- Fixed half of a quadcopter's folding arm, from body to fold hinge. Distances run outward from the outer end of the body's socket.
- Socket: an oval bore of 54.15 x 34.15 mm, 56 mm deep, with a 1 mm chamfer round its outer mouth. An upright M6 bolt at -28 mm squeezes it shut with 5 kN.
- Hinge half: a clamp with a 30.1 mm bore from 147 mm on. The arm's end stops at 195 mm. Two level M4 locating screws enter at 185 mm.
- A foam seal with an oval hole for 54 x 34 mm sits on the arm from 3 to 9 mm.
- Rotor thrust: 156 N upward at 508 mm, outdoors and in spray.
- Two 4.4 mm wires and a 2 mm lead pass through from end to end, beside the bolt.
- Yearly need: 12,000.

The arm must change from an oval to a 30 mm round, stay hollow and carry 79 N·m at the socket. A die casting in A380 does that in one piece, and 12,000 a year pays for the die.

One core forms the inside. It narrows all the way from 46 x 30 mm at the root to about 25 mm at the hinge, so it draws out through the root. The outside flares to match. Under the bolt the root's sides are 4.3 mm thick, because the socket squeezes them.

The hinge end is the weak section: 156 N x 0.362 m = 56 N·m on a 30 mm round with a 25.8 mm bore gives about 47 MPa. A 1 mm fillet eases its shoulder.

Root and round end are milled to fit, with 0.6 mm lead-in chamfers. A 3 mm flange stops the arm against the socket and sets its reach. The rest stays as cast and is painted.

The model, in CadQuery:

```python
"""Inner arm. Root and spigot are milled, each with a lead-in and a fillet at its shoulder. The root's sides are thick, and bear the socket's squeeze.
x runs outward along the arm's axis from the aircraft's centre, and z is up. The socket's outer end, the brief's zero, is at x = FLANGE_R = 189."""

import cadquery as cq

CLEAR = {3: 3.4, 4: 4.5, 5: 5.5, 6: 6.6}  # clearance holes
SOCKET_R = 133
SOCKET_L = 56
BOLT_R = SOCKET_R + SOCKET_L / 2
ROOT_W, ROOT_H = 54, 34
FLANGE_R, FLANGE_T, FLANGE_RISE = SOCKET_R + SOCKET_L, 3, 2.5
HINGE_R = 398
TUBE_D = 30
SLEEVE_L = 62
THROAT_L = 14
SPIGOT_R = HINGE_R - SLEEVE_L - 1
SHOULDER_R, ARM_LEAD = 1, 0.6  # the fillet behind each end of the inner arm, and its chamfers
FLARE = [(200, ROOT_W, ROOT_H), (234, 47, 33), (268, 40, 32.6), (302, 35, 32.4), (SPIGOT_R, 32.6, 32.4)]  # radius, width, height
ARM_CORE = [(SOCKET_R, 46, 30), (200, 44.6, 28.6), (234, 43, 27.9), (268, 36, 27.2), (302, 30.5, 26.5),
            (HINGE_R - SLEEVE_L, 25.9, 25.8), (HINGE_R - THROAT_L, 24.8, 24.7)]
LOCATE_X = 24


def root_oval():
    """The oval of an arm's root as four arcs, anticlockwise."""
    end = 0.75 * (ROOT_W - ROOT_H)
    r = ROOT_W / 2 - end
    y, z = end + 0.6 * r, 0.8 * r  # where the arcs meet, on a 3-4-5 triangle
    return (
        cq.Workplane("YZ", origin=(SOCKET_R, 0, 0))
        .moveTo(y, -z)
        .threePointArc((ROOT_W / 2, 0), (y, z))
        .threePointArc((0, ROOT_H / 2), (-y, z))
        .threePointArc((-ROOT_W / 2, 0), (-y, -z))
        .threePointArc((0, -ROOT_H / 2), (y, -z))
        .close()
    )


def oval_loft(rows, ruled=False):
    ovals = [cq.Workplane("YZ", origin=(r, 0, 0)).ellipse(w / 2, h / 2).val() for r, w, h in rows]
    return cq.Workplane(obj=cq.Solid.makeLoft(ovals, ruled))


def arm_flare():
    """The outside from the flange to the spigot's shoulder, which stays as cast."""
    neck_r = FLANGE_R + FLANGE_T
    neck = (
        cq.Workplane("YZ", origin=(neck_r, 0, 0))
        .ellipse(ROOT_W / 2, ROOT_H / 2)
        .extrude(FLARE[0][0] - neck_r)
    )
    return (
        cq.Workplane("YZ", origin=(FLANGE_R, 0, 0))
        .ellipse(ROOT_W / 2 + FLANGE_RISE, ROOT_H / 2 + FLANGE_RISE)
        .extrude(FLANGE_T)
        .union(neck)
        .edges(shoulder_at(neck_r))
        .fillet(SHOULDER_R)
        .union(oval_loft(FLARE))
    )


def shoulder_at(x):
    """Selects the root-sized outline on the flange's face at x, inside the flange's rim."""
    y, z = ROOT_W / 2 + 1, ROOT_H / 2 + 1
    return cq.selectors.BoxSelector((x - 1, -y, -z), (x + 1, y, z), boundingbox=True)


r, end = TUBE_D / 2, HINGE_R - THROAT_L

spigot = (
    cq.Workplane("XY")
    .moveTo(SPIGOT_R, r + SHOULDER_R)
    .lineTo(SPIGOT_R, 0)
    .lineTo(end, 0)
    .lineTo(end, r - ARM_LEAD)
    .lineTo(end - ARM_LEAD, r)
    .lineTo(SPIGOT_R + SHOULDER_R, r)
    .tangentArcPoint((SPIGOT_R, r + SHOULDER_R), relative=False)
    .close()
    .revolve(360, (0, 0), (1, 0))
)

bolt_hole = cq.Workplane("XY", origin=(BOLT_R, 0, 0)).circle(CLEAR[6] / 2).extrude(ROOT_H, both=True)
locating_hole = (
    cq.Workplane("XZ", origin=(HINGE_R - LOCATE_X, 0, 0))
    .circle(CLEAR[4] / 2)
    .extrude(TUBE_D, both=True)
)

result = (
    arm_flare()
    .union(root_oval().extrude(SOCKET_L))
    .edges(shoulder_at(FLANGE_R))
    .fillet(SHOULDER_R)
    .faces("<X")
    .edges()
    .chamfer(ARM_LEAD)
    .union(spigot)
    .cut(oval_loft(ARM_CORE, ruled=True))
    .cut(bolt_hole)
    .cut(locating_hole)
)
```
